The forearm of a 5 kg robot carries a tilting wrist. Datum: the tilt axis, running left to right. Behind it, the roll reducer (80 mm case, twelve M3 on 74 mm) seats at 295 mm, and the elbow ends at 316 mm. The wrist is 90 mm wide and 91 mm round, with a 90 mm nose pointing forward to 122 mm, and tilts 120° each way. Its reducer (80 mm case, twelve M3 on 74 mm) seats 52 mm right. Its bearing hub (66 mm pilot, six M3 on 73 mm) seats 52 mm left. The tilt motor, 40 mm square and 105 mm long, lies crosswise 150 mm behind the axis and drives by belt on the right; its plate has two M4, 62 mm apart. Load and wrist bend the root by 37 N m at rest; the joints peak at 56 N m in roll and 44 in tilt. Cables arrive through a 19 mm bore on the roll axis, in a plastic sleeve of 15 mm bore whose head, 22 mm across and 9 mm long, seats in the root. Splash; 1,500 a year.

It has to be light, since the elbow lifts it, and hollow, since motor, belt and cables run inside. An A356 gravity die casting with one sand core gives both; a slide forms the reducer's recess in the root.

The body changes from a round root of 108 mm to a fork 150 mm wide and 92 mm high, with walls about 7 mm thick. In the taper the room changes shape later than the outside, which leaves just under 6 mm above and below but up to 14 mm at the sides. Under the flanges of the tilt reducer and the bearing hub the cheeks are down to 5 mm. Behind the fork's throat a box section carries the twist, pierced where the motor and the cables pass.

The throat lies 82 mm behind the tilt axis. At 120° the nose's edge swings back to 78.5 mm at the fork's surface, so a shallower throat would soon be struck. The cheeks stand 92.6 mm apart, 1.3 mm clear of the wrist on each side.

Each flank has a bay 21 mm deep: the right one takes the motor's plate and the left one the cables. The belt runs 1 to 10 mm outside the right rim, and the cables' coil round the tilt axis rises almost 9 mm outside the left one, so each cover is a hood 15 mm high. Both bays are open outward for assembly, with a milled rim and five M3 threads for a cover. The cheeks' round ends are centred 3.5 mm ahead of the axis, which leaves a sealing land in front of the reducer's bore.

The part in build123d (millimetres):

```python
"""Forearm. J3 is the elbow's axis, J4 the roll axis and J5 the tilt axis. The origin lies where J4 and J5 cross, with x forward, y left and z up;
only COLLAR_X and J4_RING_X count from J3."""

import math
from dataclasses import dataclass
from functools import cache
from build123d import *

FOREARM = 386                       # above J3 to the wrist centre
DRAFT, POCKET_DRAFT = 1.1, 2        # of the castings
STOCK = 1.5                         # on machined faces
LEAD = 0.5                          # lead-in chamfers
SEAM = 1                            # gap between two links
MARK_D, MARK_DEPTH = 2.5, 0.8       # zero marks across the seams to the elbow and the wrist, milled
PITCH = {3: 0.5, 4: 0.7, 5: 0.8, 6: 1, 8: 1.25, 12: 1, 25: 1.5}
DRILL_POINT = 140


@dataclass(frozen=True)
class Reducer:
    case_d: float                   # flexspline flange and outer race
    case_t: float
    case_circle: float
    ring_d: float                   # circular spline and inner race
    length: float
    ring_circle: float
    ring_screws: int
    screw: int
    spline_d: float
    case_seal: tuple                # O-rings: bore, cord
    ring_seal: tuple

    @property
    def dowel(self):
        return 2 * self.screw + 2


@dataclass(frozen=True)
class Belt:
    pitch: float
    teeth: int
    width: float
    pulley_d: float                 # over the tips of a pulley
    face: float
    groove: float
    groove_depth: float
    tip: float                      # radius of a pulley's tooth tips
    back: float

    @property
    def centres(self):
        return (self.teeth - PULLEY_TEETH) * self.pitch / 2


SIZE_17 = Reducer(80, 17, 74, 60, 31, 54, 16, 3, 42, (60, 1.5), (45, 1))
CASE_SCREWS = 12
J4_HOLLOW = 19
PULLEY_TEETH = 30
J5_BELT = Belt(3, 130, 9, 27.9, 10, 2, 1.2, 0.3, 1.2)
ROOT_R, COLLAR_X = 54, 70
J4_RING_X = 60
WRIST_PLATE, WRIST_PLATE_SCREWS = (42, 74, 5), 62
ROOT_X = COLLAR_X + SEAM - FOREARM
J4_CASE_X = J4_RING_X + SIZE_17.length - FOREARM
FORK_X, FORK_R, FORK_Y, CHEEK_Y, THROAT_X = -215, 46, 75, 46.3, -82
FORK_END = 3.5                      # the cheeks' round ends lie so far ahead of J5: a land for the gasket between bore and screw
FORK_WALL, FORK_FLOOR, CHEEK_SEAT, CHEEK_HOLE = 7, 54, 52, 66
ROOT_WALL = 12
J5_MOTOR_X, J5_MOTOR_Y = -J5_BELT.centres, -60.5
MOUNT_X, MOUNT_Y = -138, FORK_FLOOR - 1.2
COIL_MOUNT, FORK_EARTH_Z = (-56, FORK_FLOOR + 3, 27), -20
SIDE_SCREWS = ((FORK_X + 5, 41), (FORK_X + 5, -41), (-80, 42.5), (-80, -42.5), (FORK_END + 43, 0))
BARREL_Y = 45


def level(z, x=0, y=0, way=1):
    return Plane((x, y, z), (1, 0, 0), (0, 0, way))


def side(y, x=0, z=0, way=-1):
    return Plane((x, y, z), (1, 0, 0), (0, way, 0))


def across(x, y=0, z=0, way=1):
    return Plane((x, y, z), (0, way, 0), (way, 0, 0))


def polar(r, angle):
    return r * math.cos(math.radians(angle)), r * math.sin(math.radians(angle))


def circle_of(d, count, start=0):
    return [polar(d / 2, start + 360 * k / count) for k in range(count)]


def lean(length, angle=DRAFT):
    return length * math.tan(math.radians(angle))


def case_points(r):
    return circle_of(r.case_circle, CASE_SCREWS, 180 / CASE_SCREWS)


def outline(plane, points, radius=0):
    """A polygon on a plane, with rounded corners."""
    area = sum(a[0] * b[1] - a[1] * b[0] for a, b in zip(points, [*points[1:], points[0]]))
    with BuildSketch(plane) as sketch:
        Polygon(*(points if area > 0 else points[::-1]), align=None)
        if radius:
            fillet(sketch.vertices(), radius)
    return sketch.sketch


def pad(plane, w, h, radius=0, at=((0, 0),)):
    with BuildSketch(plane) as sketch:
        with Locations(*at):
            RectangleRounded(w, h, radius) if radius else Rectangle(w, h)
    return sketch.sketch


def discs(plane, d, at=((0, 0),)):
    with BuildSketch(plane) as sketch:
        with Locations(*at):
            Circle(d / 2)
    return sketch.sketch


def turned(profile, plane=Plane.XY, mode=Mode.ADD, radius=0):
    """Revolves (radius, height) points about the plane's normal."""
    section = outline(Plane(plane.origin, plane.x_dir, -plane.y_dir), profile, radius)
    return revolve(section, Axis(plane.origin, plane.z_dir), mode=mode)


def rounded(sketch, amount, radius, taper=0, ends=(-1,)):
    """An extrusion with the edge of its far end (-1), its near end (0) or both rounded."""
    with BuildPart() as block:
        extrude(sketch, amount, taper=taper)
        way = Axis((0, 0, 0), sketch.faces()[0].normal_at())
        caps = block.faces().filter_by(way).group_by(way)
        fillet([edge for end in ends for edge in caps[end].edges()], radius)
    return block.part


@dataclass
class Holes:
    """Drilled, tapped or reamed from a face; the plane's normal points out of it."""
    plane: Plane
    points: list
    d: float
    depth: float
    tapped: bool = False
    blind: bool = False
    counterbore: tuple = None
    reamed: bool = False

    @property
    def drill_d(self):
        return round(self.d - PITCH[self.d] + 0.01, 1) if self.tapped else round(self.d - 0.2, 1) if self.reamed else self.d

    @property
    def drill_depth(self):
        return self.depth + self.blind * (2.5 * PITCH[self.d] if self.tapped else 1 if self.reamed else 0)

    def places(self, lift=0):
        return [self.plane.location * Pos(u, v, lift) for u, v in self.points]

    def cutters(self):
        r, core = self.d / 2, self.drill_d / 2
        mouth = [(r, 1)]
        if self.counterbore:
            wide, deep = self.counterbore
            mouth = [(wide / 2, 1), (wide / 2, -deep), (r, -deep)]
        run_out = [(core, -self.depth), (core, -self.drill_depth)] if self.drill_depth > self.depth else []
        tip = self.drill_depth + self.blind * lean(core, 90 - DRILL_POINT / 2)
        with BuildPart() as cutter:
            turned([(0, 1), *mouth, (r, -self.depth), *run_out, (0, -tip)])
        return [cutter.part.moved(place) for place in self.places()]


@dataclass
class Bore:
    """A round seat, sunk from its mouth at the plane."""
    plane: Plane
    d: float
    depth: float
    lead: float = 0

    def cutters(self):
        r = self.d / 2
        mouth = [(r + self.lead, 0), (r, -self.lead)] if self.lead else [(r, 0)]
        with BuildPart() as cutter:
            turned([(0, 0), *mouth, (r, -self.depth), (0, -self.depth)], self.plane)
        return [cutter.part]


@dataclass
class Land:
    """A flat, milled down to the plane."""
    plane: Plane
    w: float
    h: float
    stock: float = 3
    radius: float = 0

    def cutters(self):
        with BuildPart() as cutter:
            extrude(pad(self.plane, self.w, self.h, self.radius), self.stock)
        return [cutter.part]


@dataclass
class Groove:
    """A zero mark, milled into a face from the plane's origin along its x."""
    plane: Plane
    length: float

    def cutters(self):
        with BuildPart() as cutter:
            with BuildSketch(self.plane), Locations((self.length / 2, 0)):
                SlotCenterToCenter(self.length, MARK_D)
            extrude(amount=MARK_DEPTH, both=True)
        return [cutter.part]


def machine(features):
    for feature in features.values():
        add(feature.cutters(), mode=Mode.SUBTRACT)


def tapped(plane, points, screw, depth, blind=True):
    return Holes(plane, points, screw, depth, tapped=True, blind=blind)


def cast_well(mouth, d, depth):
    """A bore as cast: drafted, with stock on wall and floor."""
    r = d / 2 - STOCK
    with BuildPart() as well:
        extrude(discs(Plane(mouth.origin + mouth.z_dir * 2 * STOCK, mouth.x_dir, -mouth.z_dir), 2 * r), depth + STOCK, taper=POCKET_DRAFT)
        fillet(well.edges().filter_by(GeomType.CIRCLE).sort_by(Axis(mouth.origin, mouth.z_dir))[0], 3)
    return well.part


WRIST_PLATE_POINTS = [(0, WRIST_PLATE_SCREWS / 2), (0, -WRIST_PLATE_SCREWS / 2)]


def port(at, lift=0):
    return side(at[1] + lift, at[0], at[2], 1)


FORK_L, FORK_MID = FORK_END + FORK_R - FORK_X, (FORK_END + FORK_R + FORK_X) / 2
J4_SLEEVE_SEAT, J4_SLEEVE_HEAD = 22, 9      # the sleeve's head is shut in between a shoulder and the reducer
FOREARM_CUTS = {    # the seats
    "root face": Land(across(ROOT_X, way=-1), 2 * ROOT_R + 4, 2 * ROOT_R + 4),
    "J4 reducer seat": Bore(across(ROOT_X, way=-1), SIZE_17.case_d, J4_CASE_X - ROOT_X, LEAD),
    "sleeve seat": Bore(across(J4_CASE_X, way=-1), J4_SLEEVE_SEAT, J4_SLEEVE_HEAD + 0.2, LEAD),
    "cable hole": Holes(across(J4_CASE_X + J4_SLEEVE_HEAD, way=-1), [(0, 0)], J4_HOLLOW, 4),
    "J4 reducer threads": tapped(across(J4_CASE_X, way=-1), case_points(SIZE_17), 3, 9),
    "J4 zero mark": Bore(across(ROOT_X, -ROOT_R, way=-1), MARK_D, 7),
    "J5 zero mark": Groove(Plane((0, BARREL_Y, FORK_R), (0, 1, 0)), 9),
    "near land": Land(side(-FORK_Y, FORK_MID - 10), FORK_L + 24, 2 * FORK_R + 4, 4),
    "J5 reducer seat": Bore(side(-FORK_Y), SIZE_17.case_d, FORK_Y - CHEEK_SEAT, 0.3),
    "near cheek hole": Bore(side(-CHEEK_SEAT), CHEEK_HOLE + 1, 7),
    "J5 reducer threads": tapped(side(-CHEEK_SEAT), case_points(SIZE_17), 3, 6, blind=False),
    "motor plate seat": Land(side(J5_MOTOR_Y, J5_MOTOR_X), WRIST_PLATE[0] + 8, WRIST_PLATE[1] + 2, radius=5.5),
    "motor plate threads": tapped(side(J5_MOTOR_Y, J5_MOTOR_X), WRIST_PLATE_POINTS, 4, 9),
    "near cover threads": tapped(side(-FORK_Y), SIDE_SCREWS, 3, 7),
    "far land": Land(side(FORK_Y, FORK_MID - 10, way=1), FORK_L + 24, 2 * FORK_R + 4, 4),
    "hub recess": Bore(side(FORK_Y, way=1), SIZE_17.case_d + 0.4, FORK_Y - CHEEK_SEAT),
    "hub seat": Bore(side(CHEEK_SEAT, way=1), CHEEK_HOLE, 7, LEAD),
    "hub threads": tapped(side(CHEEK_SEAT, way=1), circle_of(73, 6, 30), 3, 6, blind=False),
    "mount seat": Land(side(MOUNT_Y, MOUNT_X, FORK_EARTH_Z / 2, 1), 40, 44, 2, 5.5),
    "mount thread": tapped(side(MOUNT_Y, way=1), [(MOUNT_X, 0)], 3, 8, blind=False),
    "earth thread": tapped(side(MOUNT_Y, MOUNT_X, FORK_EARTH_Z, 1), [(0, 0)], 4, 8, blind=False),
    "coil mount thread": tapped(port(COIL_MOUNT), [(0, 0)], 3, 5.5),
    "far cover threads": tapped(side(FORK_Y, way=1), SIDE_SCREWS, 3, 7),
}


def fork_section(x, blend, round_r, half_w, half_h, corner):
    """Between a circle (blend 0) and the fork's drafted oblong (blend 1)."""
    cy, cz = half_w - lean(half_h - corner) - corner / math.cos(math.radians(DRAFT)), half_h - corner
    arc = [(cy + u, cz + v) for u, v in (polar(corner, a) for a in (DRAFT, 45, 90))]
    oblong = [(half_w, 0), ((half_w + arc[0][0]) / 2, arc[0][1] / 2), *arc, (0, half_h)]
    ring = [polar(round_r, a) for a in (0, 10, 20, 35, 50, 90)]
    quarter = [(a[0] + (b[0] - a[0]) * blend, a[1] + (b[1] - a[1]) * blend) for a, b in zip(ring, oblong)]
    upper = quarter + [(-y, z) for y, z in quarter[-2::-1]]
    points = upper + [(y, -z) for y, z in upper[-2::-1]]
    with BuildSketch(across(x)) as section:
        with BuildLine():
            for k in range(10):
                a, b, c = points[2 * k:2 * k + 3]
                Line(a, c) if blend == 1 and k % 5 in (0, 2, 4) else ThreePointArc(a, b, c)
        make_face()
    return section.sketch


def root_rows(start, end):
    return [(start + (end - start) * k / 4, blend) for k, blend in enumerate((0, 0.08, 0.32, 0.68, 1))]


def fork_outline(inset, end=FORK_END, corner=5):
    with BuildSketch() as sketch:
        with Locations((end, 0)):
            Circle(FORK_R - inset)
            Rectangle(end - FORK_X - inset, 2 * (FORK_R - inset), align=(Align.MAX, Align.CENTER))
        fillet(sketch.vertices().group_by(Axis.X)[0], corner)
    return sketch.sketch


@cache
def forearm_skin():
    sizes = (ROOT_R, FORK_Y + 3, FORK_R, 2.5)
    with BuildPart() as skin:
        with BuildSketch(across(FORK_END)) as upper:
            add(across(0).to_local_coords(fork_section(0, 1, *sizes)))
            Rectangle(4 * FORK_Y, 2 * FORK_R, align=(Align.CENTER, Align.MIN), mode=Mode.INTERSECT)
        revolve(upper.sketch, Axis((FORK_END, 0, 0), (0, 1, 0)), 180)
        extrude(fork_section(FORK_X, 1, *sizes), FORK_END - FORK_X)
        loft([fork_section(x, blend, *sizes) for x, blend in root_rows(ROOT_X - STOCK, FORK_X)])
        for way in (1, -1):
            gap = pad(level(way * 2 * FORK_R, THROAT_X + 100, way=-way), 200 + 2 * lean(2 * FORK_R), 2 * CHEEK_Y + 2 * lean(2 * FORK_R), 10)
            extrude(gap, 2 * FORK_R, taper=DRAFT, mode=Mode.SUBTRACT)
    return skin.part


@cache
def forearm_core():
    """The room in the root and round the J5 motor, and the two side bays, with their prints."""
    inner, web, start = FORK_R - FORK_WALL, FORK_FLOOR - FORK_WALL, FORK_X + FORK_WALL
    with BuildPart() as core:
        loft([fork_section(x, blend, ROOT_R - FORK_WALL - 1, FORK_Y - FORK_WALL, inner, 5) for x, blend in root_rows(J4_CASE_X + ROOT_WALL, FORK_X)])
        add(rounded(pad(across(FORK_X - 2), 2 * web, 2 * inner - 1, 4), THROAT_X - FORK_WALL - FORK_X + 2, 2))
        for way in (1, -1):
            with BuildSketch(side(way * FORK_FLOOR, way=way)) as bay:
                add(fork_outline(FORK_WALL + 0.5, 0, 1))
                with Locations(*SIDE_SCREWS[:4]):
                    Circle(6, mode=Mode.SUBTRACT)
                fillet([v for v in bay.vertices() if v.X < -1], 3)
            add(rounded(bay.sketch, FORK_Y + 25 - FORK_FLOOR, 2, ends=(0,)))
        extrude(pad(side(0, J5_MOTOR_X + 3), 56, 47, 5), FORK_FLOOR + 1)                    # the J5 motor goes in here
        extrude(pad(side(0, start + 29, way=1), 54, 56, 8), FORK_FLOOR + 1)                 # the wrist's cables come out here
        extrude(pad(side(0, THROAT_X - FORK_WALL - 19, way=1), 36, 56, 8), FORK_FLOOR + 1)  # and those of J5 go in again
        pads = [(u, v * 1.2) for u, v in WRIST_PLATE_POINTS]
        extrude(pad(side(-FORK_FLOOR, J5_MOTOR_X), 24, 24, 5, pads), STOCK - J5_MOTOR_Y - FORK_FLOOR, mode=Mode.SUBTRACT)
        extrude(pad(port(COIL_MOUNT), 20, 26, 4, [(0, -6)]), FORK_FLOOR - COIL_MOUNT[1], mode=Mode.SUBTRACT)
    return core.part


def forearm_well():
    seat = FOREARM_CUTS["J4 reducer seat"]
    return cast_well(seat.plane, seat.d, seat.depth)


with BuildPart() as forearm:
    add(forearm_skin())
    add([forearm_core(), forearm_well()], mode=Mode.SUBTRACT)
    machine(FOREARM_CUTS)

result = forearm.part
```
